We need the two cross-members that a table-top teaching machine stands on, 4,000 a year. Two rails, each 24 mm wide and 8 mm thick, lie across the top of each one. Measured from its middle, the rails' centres are at ±32 mm. M4 x 14 screws come down through the rails on the member's centreline at ±24 and ±40 mm, and reach 6 mm below the rails. They use ISO 4032 nuts, 7 mm across flats and 3.2 mm high.

A moving carriage has nuts that hang 10 mm below the rails. They must clear the table, and one of them stops against the member's inner side with 7 N. Keep the rails no more than 30 mm above the table.

The same piece serves in other builds of the kit, so it needs holes for M4 on the kit's grid, in rows 16 mm apart, and M4 fixings on all four sides. Its inner and outer sides each need two grooves for the kit's rollers, 8 mm above and below mid-height: 6.4 mm wide at the mouth and 0.8 mm deep, with 45° flanks. It is handled by pupils indoors.

Four screws on one line and fixings on every side suggest a nut slot in each face rather than tapped holes, so this is an extrusion: 24 x 24 mm in 6063, sawn to 88 mm. That length ends flush with the rails' outer edges, and the height leaves 14 mm under the hanging nuts.

Each slot is 7.3 mm wide inside. A 7 mm nut slides in but can't turn, because it is 8.1 mm over its corners. The mouth is 4.6 mm and the slot 6.7 mm deep, so the screws' ends stay 0.7 mm clear of its floor.

Four 3.3 mm ports on a 16 mm square run lengthwise. The holes from the top cut through them, the first from 2 to 6 mm from each end, so an M4 screw tapped into an end must reach well past 6 mm to hold. An 8 mm square core and corner pockets save metal, and the die forms the four roller grooves too.

Six pairs of 4.1 mm holes go through from the top in rows 16 mm apart, and six more through the side, all at 16 mm steps. The load of 7 N decides nothing here. The piece is tumbled and anodised orange.

CAD program (build123d, mm):

```python
"""Foot."""

import functools
from build123d import *

GRID = 8
HOLE = 4.1
M4_CORE = 3.3
BEAM_W, BEAM_H = 24, 8
GROOVE = 0.8
LIP = 0.8
SLOT_MOUTH, SLOT_LIP = 4.6, 1.6  # the slot takes an ISO 4032 M4 nut
SLOT_W, SLOT_NUT, SLOT_DEPTH = 7.3, 3.4, 6.7
FOOT_CORE = 8
FOOT_L, FOOT_PITCH = 88, 16


def nut_slot(top):
    """The slot for M4 nuts, open at the height top."""
    mouth, wide = SLOT_MOUTH / 2, SLOT_W / 2
    half = [(mouth + 0.5, top), (mouth, top - 0.7), (mouth, top - SLOT_LIP), (wide, top - SLOT_LIP),
            (wide, top - SLOT_LIP - SLOT_NUT), (mouth, top - SLOT_LIP - SLOT_NUT), (mouth, top - SLOT_DEPTH)]
    with BuildSketch() as slot:
        Polygon(*half[::-1], *[(-u, v) for u, v in half], align=None)
    return slot.sketch


def roller_groove(height):
    side, mouth = BEAM_W / 2, BEAM_H / 2 - LIP
    with BuildSketch() as groove:
        Polygon((side, height - mouth), (side, height + mouth), (side - GROOVE, height + mouth - GROOVE), (side - GROOVE, height - mouth + GROOVE), align=None)
    return groove.sketch


@functools.cache
def foot_section():
    with BuildSketch() as section:
        Rectangle(BEAM_W, BEAM_W)
        RectangleRounded(FOOT_CORE, FOOT_CORE, 0.6, mode=Mode.SUBTRACT)
        with PolarLocations(0, 4):
            add(nut_slot(BEAM_W / 2), mode=Mode.SUBTRACT)
            Polygon((4.9, 4.9), (9.2, 4.9), (9.2, 5.8), (7.9, 6.5), (6.5, 7.9), (5.8, 9.2), (4.9, 9.2), align=None, mode=Mode.SUBTRACT)
        with GridLocations(2 * GRID, 2 * GRID, 2, 2):
            Circle(M4_CORE / 2, mode=Mode.SUBTRACT)
        with PolarLocations(0, 2):
            for height in (-GRID, GRID):
                add(roller_groove(height), mode=Mode.SUBTRACT)
    return section.sketch


FOOT_HOLES = (FOOT_L - GRID) // FOOT_PITCH + 1

with BuildPart() as foot:
    extrude(Plane.YZ * foot_section(), FOOT_L / 2, both=True)
    with GridLocations(FOOT_PITCH, 2 * GRID, FOOT_HOLES, 2):
        Cylinder(HOLE / 2, BEAM_W, mode=Mode.SUBTRACT)
    with GridLocations(FOOT_PITCH, 0, FOOT_HOLES, 1):
        Cylinder(HOLE / 2, BEAM_W, rotation=(90, 0, 0), mode=Mode.SUBTRACT)

result = foot.part
```
